A small servo swings a support under a battery pack. This piece holds the servo on a gripper finger; 120 are needed a year.

- Datum: middle of the finger's front edge, level with the finger's carriage; x sideways, z up.
- The finger's edge is 10 mm wide, with M4 threads at z = 78 and 104.
- The servo's shaft lies at x = 38, z = 95, square to the edge. Its case is 20 x 40 mm, with its middle at z = 85. Its tabs have four M3 holes on 10 x 48 mm, and lie on the front.
- A drone's body comes within 5 mm of the finger's edge wherever x is under 25. Nothing may touch it.
- The pack lies above z = 125.
- Servo torque: 2 N m at most.

Only 5 mm separate finger and drone, and the screw heads must fit in that too. A flat 3 mm sheet with countersunk M4 holes leaves 2 mm free. It is laser cut from 5052.

The plate is 60 x 62 mm. It runs from x = -8, behind the finger's screws, to x = 52, and stops 9 mm below the pack. A window of 20.6 x 40.6 mm lets the servo's case through, so that only its tabs stand on the front, out beside the drone's body. Its four M3 screws thread straight into the sheet, so no nuts are needed.

Torque is no problem: 2 N m over screws 26 mm apart is 77 N each. The four M3 screws lie 24.5 mm from their middle, and take about 20 N each; the thinnest metal, 2.2 mm between their threads and the window, bears that easily. The 3.7 mm strip beside the window only closes the frame.

The part in build123d (millimetres):

```python
"""Wrist plate."""

from functools import cache
from build123d import *

FINGER_SCREWS = (78, 104)
WRIST_AT = (38, 95)
WRIST_PLATE_T = 3
WRIST_SCREWS = (10, 48)
CLEAR = {3: 3.4, 4: 4.5, 5: 5.5, 6: 6.6, 8: 9, 10: 11, 20: 21}
DOWN = (Align.CENTER, Align.CENTER, Align.MAX)


def corners(a, b):
    """The corners of a centred rectangle."""
    return [(x, y) for x in (-a / 2, a / 2) for y in (-b / 2, b / 2)]


def from_above(points, z):
    return [Pos(x, y, z) for x, y in points]


def drill(places, d, depth):
    """Holes into the face under each place."""
    with Locations(*places), Locations((0, 0, 0.5)):
        Cylinder(d / 2, depth + 0.5, align=DOWN, mode=Mode.SUBTRACT)


def countersink(places, size, depth):
    """Through holes for ISO 10642 heads."""
    head = 2.24 * size / 2
    drill(places, CLEAR[size], depth)
    with Locations(*places), Locations((0, 0, 0.5)):
        Cone(size / 2, head + 0.5, head + 0.5 - size / 2, align=DOWN, mode=Mode.SUBTRACT)


WRIST_BODY = (20, 40, 10)  # width and length of the servo, and its shaft from one end
WRIST_MIDDLE = (WRIST_AT[0], WRIST_AT[1] + WRIST_BODY[2] - WRIST_BODY[1] / 2)
WRIST_FIXINGS = [(WRIST_MIDDLE[0] + x, WRIST_MIDDLE[1] + y) for x, y in corners(*WRIST_SCREWS)]


@cache
def make_wrist_plate():
    """Holds the servo out beside the drone's body. Drawn lying flat: y is the height, which the brief calls z, and the back, on the finger's edge, is z = 0."""
    with BuildPart() as plate:
        with BuildSketch():
            with Locations((-8, WRIST_MIDDLE[1])):
                RectangleRounded(WRIST_MIDDLE[0] + WRIST_BODY[0] / 2 + 12, WRIST_BODY[1] + 22, 4, align=(Align.MIN, Align.CENTER))
            with Locations(WRIST_MIDDLE):
                Rectangle(WRIST_BODY[0] + 0.6, WRIST_BODY[1] + 0.6, mode=Mode.SUBTRACT)
        extrude(amount=WRIST_PLATE_T)
        countersink(from_above([(0, z) for z in FINGER_SCREWS], WRIST_PLATE_T), 4, WRIST_PLATE_T)
        drill(from_above(WRIST_FIXINGS, WRIST_PLATE_T), 3, WRIST_PLATE_T)
    return plate.part


result = make_wrist_plate()
```
